On an upright 12 mm shaft, this part keeps a belt pulley 8.4 mm above a ball bearing and passes the clamping force of the shaft's M12 × 1 nut, about 2 kN, down to the bearing. The bearing's inner ring is 17.1 mm across, its outer ring stands still, and a spring washer with a 23 mm opening lies on that outer ring. The shaft turns at up to two turns a second, dry and indoors; one robot needs one, so 200 a year.

The force must go into the inner ring only, since anything that touched the outer ring would brake the shaft. A plain ring 15.5 mm across stays 0.8 mm inside the inner ring's edge and well clear of the spring washer.

The bore is 12.2 mm, so the ring slips over the shaft without being pressed, and the nut centres nothing through it. Its section is π / 4 × (15.5² − 12.2²) = 72 mm², so 2 kN makes 28 N/mm².

It is turned from 303 stainless bar, which cuts freely and needs no coating that could flake into the bearing. Both ends are faced, and the second is cut to the 8.4 mm length. They must be parallel, because a tilted end would bend the shaft as the nut is tightened.

The part in build123d (millimetres):

```python
"""Pulley spacer."""

from build123d import *

SLIDER_TOP = 602
R_PULLEY_Z = 609
JOURNAL_D = 12
WAVE_H = 1.4


def outline(points):
    """A face through (x, y) or (x, y, corner radius)."""
    with BuildSketch() as sketch:
        with BuildLine():
            Polyline(*[p[:2] for p in points], close=True)
        make_face()
        for p in points:
            if len(p) > 2:
                fillet(sketch.vertices().sort_by_distance((p[0], p[1], 0))[0], p[2])
    return sketch.sketch


def turned(profile, mode=Mode.ADD):
    """Revolves (radius, z) about Z."""
    revolve(Plane.XZ.location * outline(profile), Axis.Z, mode=mode)


bore = JOURNAL_D + 0.2
outside = 15.5
length = R_PULLEY_Z - SLIDER_TOP + WAVE_H

with BuildPart() as ring:
    turned([(bore / 2, 0), (outside / 2, 0), (outside / 2, length), (bore / 2, length)])

result = ring.part
```
